Design the left support of a fixed rear axle in a small amphibious boat. Moving it along the hull tensions the drive chain.

- Datum: axle axis, at the hull prong's inboard face; x outboard, y forward, z up.
- Axle: 7.98 mm, running from inboard out to x 38. It must not turn or slide.
- Seat: flat hull recess at z −11.1, from y −23 to +23 and x 0 to 58. A bank rises aft of it at 45°; a wall stands at its front.
- Hull threads: two M4 at x 29, y −14 and +10, with 9 mm washers.
- Travel needed: 6 mm aft, 1 mm forward.
- Load: 69 N forward when the track jams.
- Fresh water and grit.
- Quantity: 10 a year.

The block has to slide 7 mm, then hold 69 N. Two M4 screws clamping with about 500 N each hold 2 × 500 × 0.2 = 200 N by friction, so plain slots are enough and no tensioner is needed.

PETG printed on the inboard face puts the axle's bore upright, so it comes out round, and the layers lie in the plane of the chain's pull.

A ring of 14 mm radius and 14 mm width surrounds the 8.2 mm bore. A 4 mm foot reaches 41 mm outboard, under the axle, to the two slots. Its lower aft edge is bevelled by 3 mm at 45°, because a square edge would meet the bank before the full 6 mm of travel.

An M3 set screw in a brass insert locks the axle. It comes in at 45° from above and in front, where a key can reach it.

CAD program (CadQuery, mm):

```python
"""Left axle block. The origin is the brief's datum, but outboard is -x here: the block is drawn towards +x and mirrored at the end."""

from math import pi, sin
import cadquery as cq

M3_CLEAR = 3.4
M4_CLEAR = 4.5
INSERT_LENGTH = {3: 5, 4: 6}
HALF_BEAM, SLOT_HALF = 122, 64
PRONG_X = (HALF_BEAM + SLOT_HALF) / 2
RECESS_Z = 62
CHAIN_PITCH = 12.7
SPROCKET_TEETH = 20
PITCH_R = CHAIN_PITCH / (2 * sin(pi / SPROCKET_TEETH))
PADDLE_TIP = 32.5
TRACK_Z = PITCH_R + PADDLE_TIP
AXLE_D = 8
TAKE_UP = (-6, 1)  # travel of the rear axle: 2% of wear in the chain
PILLOW_R, PILLOW_RING, PILLOW_WIDTH, PILLOW_Y, PILLOW_T, PILLOW_HOLES = 14, 14, 41, (-20, 21), 4, (-14, 10)
SET_SCREW_WAY = (0, 1, 1)


def axle_block():
    """Carries the rear axle; its slots set the chain's tension."""
    (aft, fore), floor, heel = PILLOW_Y, RECESS_Z - TRACK_Z, PILLOW_T - 1

    pillow = (
        cq.Workplane("YZ")
        .moveTo(-PILLOW_R, floor)
        .lineTo(-PILLOW_R, 0)
        .threePointArc((0, PILLOW_R), (PILLOW_R, 0))
        .lineTo(PILLOW_R, floor)
        .close()
        .extrude(PILLOW_RING)
    )
    foot = (
        cq.Workplane("YZ")
        .polyline([(aft + heel, floor), (fore, floor), (fore, floor + PILLOW_T), (aft, floor + PILLOW_T), (aft, floor + heel)])
        .close()
        .extrude(PILLOW_WIDTH)
    )
    axle_hole = cq.Workplane("YZ").circle((AXLE_D + 0.2) / 2).extrude(PILLOW_RING)

    slots = (
        cq.Workplane("XY", origin=(0, 0, floor))
        .pushPoints([(PRONG_X - SLOT_HALF, y - sum(TAKE_UP) / 2) for y in PILLOW_HOLES])
        .slot2D(TAKE_UP[1] - TAKE_UP[0] + M4_CLEAR, M4_CLEAR, 90)
        .extrude(PILLOW_T)
    )

    set_screw = cq.Workplane(cq.Plane(origin=(PILLOW_RING / 2, 0, 0), xDir=(1, 0, 0), normal=SET_SCREW_WAY))
    screw_hole = set_screw.circle(M3_CLEAR / 2).extrude(PILLOW_R)
    insert_hole = (
        set_screw.workplane(offset=PILLOW_R - 0.5 - INSERT_LENGTH[3])
        .circle(4 / 2)
        .extrude(PILLOW_R)
    )

    return pillow.union(foot).cut(axle_hole).cut(slots).cut(screw_hole).cut(insert_hole)


result = axle_block().mirror("YZ")
```
